- Closes the rear of a sealed motor tube inside a robot's track and ties the track's two side plates together.
- Datum: front face, toward the motor, and the tube's axis.
- Tube: 49.2 mm spigot, O-ring 4 mm from its end.
- The motor's tail, 38 mm across, reaches 2.5 mm behind the datum, and its plug 7 mm; the leads need room behind.
- Side plates: inner faces 58 mm apart, each with M6 screws 35 mm above and below the axis, 16 mm behind the datum. The arms tip each plate with up to 27 N m.
- A panel connector, M16 x 1.5 with 9 mm of thread, enters from one side, square to the axis and 20 mm behind the datum.
- The track's belt runs 49 mm above and below the axis.
- Mud and water outside. 60 a year.

One block does three jobs: lid, spacer and connector housing. I mill it from 6061-T6, 58 mm wide to fill the gap between the plates.

It is 84 mm high. That puts 4 mm of metal beyond each M6 thread and keeps it 7 mm off the belt. With screws 70 mm apart, 27 N m pulls on one with only about 390 N. Between the screws, notches 24 mm wide and 12 deep at top and bottom take out metal that carries nothing.

The front has a 49.3 mm seat, 8 mm deep, which covers the tube's O-ring. Behind it a 40 mm chamber goes down to 28.5 mm, enough for the motor's tail, its plug and the turn of the leads to the connector. The block is 32 mm thick, so a 3.5 mm floor stays and the back needs no seal.

At the connector the wall is 9 mm thick, which is just the length of its thread.

The part in CadQuery (millimetres):

```python
"""End bulkhead."""

import cadquery as cq

EDGE_R, LEAD = 2, 0.5  # outer corners, and the lead-in of every seat
INSIDE_R = 6.5  # hollow corners keep the cutter's radius
INNER = 29
SIDE_SCREW_W = 35
BULKHEAD_H = 84
BULKHEAD_WAIST = (24, 60)
CAN_SOCKET = 8
CAN_SPIGOT = 49.2
END_BULKHEAD_T = 32
END_CHAMBER = (40, 28.5)
PORT_AT = 20
PORT_THREAD = 16
SIDE_THREAD = 12
PITCHES = {2: 0.4, 3: 0.5, 4: 0.7, 5: 0.8, 6: 1, 8: 1.25}


def facing(at, way):
    return cq.Workplane(cq.Plane(origin=at, xDir=(0, 1, 0), normal=way))


def tapped(body, plane, points, d, depth):
    """A blind thread, drilled two pitches deeper."""
    return (
        body.copyWorkplane(plane)
        .pushPoints(points)
        .hole(d, depth)
        .pushPoints(points)
        .hole(d - PITCHES[d], depth + 2 * PITCHES[d])
    )


CAN_SEAT = CAN_SPIGOT + 0.1

block = (
    cq.Workplane("XY")
    .rect(2 * INNER, BULKHEAD_H)
    .extrude(-END_BULKHEAD_T)
    .pushPoints([(0, BULKHEAD_H / 2), (0, -BULKHEAD_H / 2)])
    .rect(BULKHEAD_WAIST[0], BULKHEAD_H - BULKHEAD_WAIST[1])
    .cutThruAll()
)
block = block.edges("|Z and (not (<Y or >Y))").fillet(INSIDE_R)
block = block.edges("|Z and (<Y or >Y)").fillet(EDGE_R)

block = (
    block.copyWorkplane(cq.Workplane("XY"))
    .pushPoints([(0, 0)])
    .hole(CAN_SEAT, CAN_SOCKET)
    .faces(">Z")
    .edges(cq.selectors.RadiusNthSelector(-1))
    .chamfer(LEAD)
    .pushPoints([(0, 0)])
    .hole(*END_CHAMBER)
)

# Two places on each of the faces that meet the side plates.
for x in (1, -1):
    side = facing((x * INNER, 0, -END_BULKHEAD_T / 2), (x, 0, 0))
    block = tapped(block, side, [(SIDE_SCREW_W, 0), (-SIDE_SCREW_W, 0)], 6, SIDE_THREAD)

block = (
    block.copyWorkplane(facing((-INNER, 0, -PORT_AT), (-1, 0, 0)))
    .pushPoints([(0, 0)])
    .hole(PORT_THREAD, INNER)
)

result = block
```
